Two of these springs push a microplate forward against a fixed stop, so that it cannot shift while it is shaken; a full plate of 67 g pulls with 1.1 N at 1,200 rpm, and each spring is to give about 4.3 N. Measured back from the seated plate's rear face, a window in the rail behind runs from 0.6 to 6 mm, 8 mm wide and 6.7 mm high from the deck; the rail can clamp the spring to the deck 2.2 mm beyond either side, from 2.6 to 4.6 mm, and a recess in the deck, 10 mm wide and 1.5 mm deep, runs from -0.9 to 2.1 mm. The plate is pressed in by hand from above and may be shoved back until it meets the rail, the deck reaches 60 °C and is wiped with 70% ethanol, and 6,000 springs are needed a year.

About 4 N has to come from a space 6 mm deep, so the spring is a strip bent into a bow. It rises at the back of the window, turns over at the top and comes down in front, which gives far more working length than a straight tongue would.

The strip is 301 stainless, 0.2 mm thick and 7 mm wide. With a plate seated, the top of the bow sees 4.3 x 5.3 / (7 x 0.2² / 6) = 490 MPa. With the plate shoved back to the rail I estimate 880 MPa, still to be tested, which calls for hard strip. The tightest bends have an inner radius of 0.8 mm, four thicknesses, so that hard strip does not crack.

The front arm leans 30° from vertical, and a plate coming down wedges it back. Its end curls under, so the plate rubs on a round nose and not on a cut edge.

The 4.3 N need the plate to push the nose back by 0.8 mm, so the free nose stands 0.8 mm in front of the seated plate's rear face. That takes a bow of 150° with an inner radius of 2.3 mm. Closed to 157° at 2.2 mm, it would bring the nose only 0.27 mm in front, which gives 4.3 x 0.27 / 0.8 = 1.5 N. The bow's top is 6.3 mm above the deck, 0.4 mm below the top of the window.

The foot widens to 12 mm. It reaches 2 mm past the window on each side, where the rail clamps it to the deck.

The model, in CadQuery:

```python
"""Plate spring, drawn free: the nose stands 0.8 in front of the seated plate's rear face, which gives 4.3 N.

Y runs back from the foot's front edge, which lies 2.7 behind that face; Z runs up from the deck.
"""

import math

import cadquery as cq

SPRING_W = 7
SPRING_T = 0.2
WING = (12, 1.8)
SPRING_RUNS, SPRING_BENDS = [2.2, 2.8, 3.9, 0.4], [(90, 0.8), (150, 2.3), (70, 0.8)]  # flats; angle and inner radius between them

# start, middle and end of each bend, on the inner and the outer face of the strip
inner, outer = [], []
y, z, heading = SPRING_RUNS[0], SPRING_T, 0
for (angle, r), run in zip(SPRING_BENDS, SPRING_RUNS[1:]):
    a = math.radians(heading)
    cy, cz = y - r * math.sin(a), z + r * math.cos(a)
    turns = [math.radians(heading + angle * part) for part in (0, 0.5, 1)]
    inner.append([(cy + r * math.sin(t), cz - r * math.cos(t)) for t in turns])
    outer.append([(cy + (r + SPRING_T) * math.sin(t), cz - (r + SPRING_T) * math.cos(t)) for t in turns])
    heading += angle
    y = inner[-1][2][0] + run * math.cos(turns[2])
    z = inner[-1][2][1] + run * math.sin(turns[2])

end = math.radians(heading)
profile = cq.Workplane("YZ").moveTo(0, 0)
for p0, p1, p2 in outer:
    profile = profile.lineTo(*p0).threePointArc(p1, p2)
profile = profile.lineTo(y + SPRING_T * math.sin(end), z - SPRING_T * math.cos(end)).lineTo(y, z)
for p0, p1, p2 in reversed(inner):
    profile = profile.lineTo(*p2).threePointArc(p1, p0)

spring = profile.lineTo(0, SPRING_T).close().extrude(SPRING_W / 2, both=True)
spring = spring.union(cq.Workplane("XY").box(*WING, SPRING_T, centered=(True, False, False)))

result = spring
```
